A floor-standing robot turns on a hollow base that is open below. Half a turn of slack cable and hose lies in that hollow and must not drag on the concrete. Design what carries it.

Measured from the turning axis at floor level, x forward:

- The base's underside is 44 mm up. It has four M6 threads, 12 deep, at x = −341 and 334, y = ±80.
- The slack lies within x = −240 to 140, y = ±180, and weighs about 5 kg. It shifts with every turn.
- The base's four feet stand on the diagonals; their inner faces are 370 mm from the axis and reach below the underside.
- Nothing may stick out past the base's edge, which to front and rear is 363 mm from the axis at y = 0 and curves back to x = ±354 at y = ±110.
- Spilt adhesive and wash water must not collect.
- 1,000 a year.

The slack only has to be kept off the floor, so a flat plate across the opening will do. It is laser cut from DC01 and powder coated, with no bends and no tool.

It measures 698 x 460 mm. Square corners would reach 407 mm along the diagonals and hit the feet at 370, so they are cut off at a slant and rounded to 20 mm.

Thickness comes from sag over the 675 mm between screws. With 50 N in the middle and its own 4.6 kg, a 2 mm plate sags about 8 mm of the 42 that are free below it. A 1 mm plate would sag about 50 and lie on the floor. Four 6.6 mm holes take the M6 screws, which still get 10 mm of thread if they are 12 long. A 16 mm drain hole lies at x = 0, y = 0, where the plate sags most, so that water runs to it. At x = 260 it would be clear of the cables, but about 5 mm higher than the sagged middle, and a puddle would stay. Its rim is rounded to 0.5 mm on both faces before coating, as the cables shift over it.

CAD program (FreeCAD, mm):

```python
"""Cable pan. Under the base; it keeps the slack of the cables and hoses off the floor, and has a drain hole.
z = 0 is the face that bears on the base's underside, 44 above the floor; z points down."""

import FreeCAD as App
import Part
from FreeCAD import Vector

EDGE_BREAK = 0.3
CLEAR = {3: 3.4, 4: 4.5, 5: 5.5, 6: 6.6, 8: 9, 10: 11, 12: 13.5, 16: 17.5, 24: 26}
TOWER_X = -352


def mirrored(half):
    """A whole outline from its half over the x axis."""
    return [*((x, -y) for x, y in half), *((x, y) for x, y in reversed(half) if y)]


def holes(points, d):
    return [(x, y, d) for x, y in points]


PAN_T = 2
DRAIN_RIM = 0.5  # the drain's rim is rounded on both faces, as the cables shift over it
DRAIN_D = 16
CORNER_R = 20
PAN_SCREWS = mirrored([(-341, 80), (334, 80)])

points = [Vector(x, y, 0) for x, y in mirrored([(TOWER_X, 110), (-240, 230), (240, 230), (346, 110)])]
piece = Part.Face(Part.makePolygon(points + points[:1])).extrude(Vector(0, 0, PAN_T))
piece = piece.makeFillet(CORNER_R, [e for e in piece.Edges if e.BoundBox.ZLength > PAN_T / 2])

# The outline is broken on both sides
piece = piece.makeChamfer(EDGE_BREAK, [e for e in piece.Edges if e.BoundBox.ZLength < PAN_T / 2])

# the drain lies where the plate sags most
for x, y, d in [*holes(PAN_SCREWS, CLEAR[6]), (0, 0, DRAIN_D)]:
    piece = piece.cut(Part.makeCylinder(d / 2, PAN_T + 2, Vector(x, y, -1)))

rim = [e for e in piece.Edges if isinstance(e.Curve, Part.Circle) and abs(e.Curve.Radius - DRAIN_D / 2) < 0.01]
piece = piece.makeFillet(DRAIN_RIM, rim)

result = piece
Part.show(result)
```
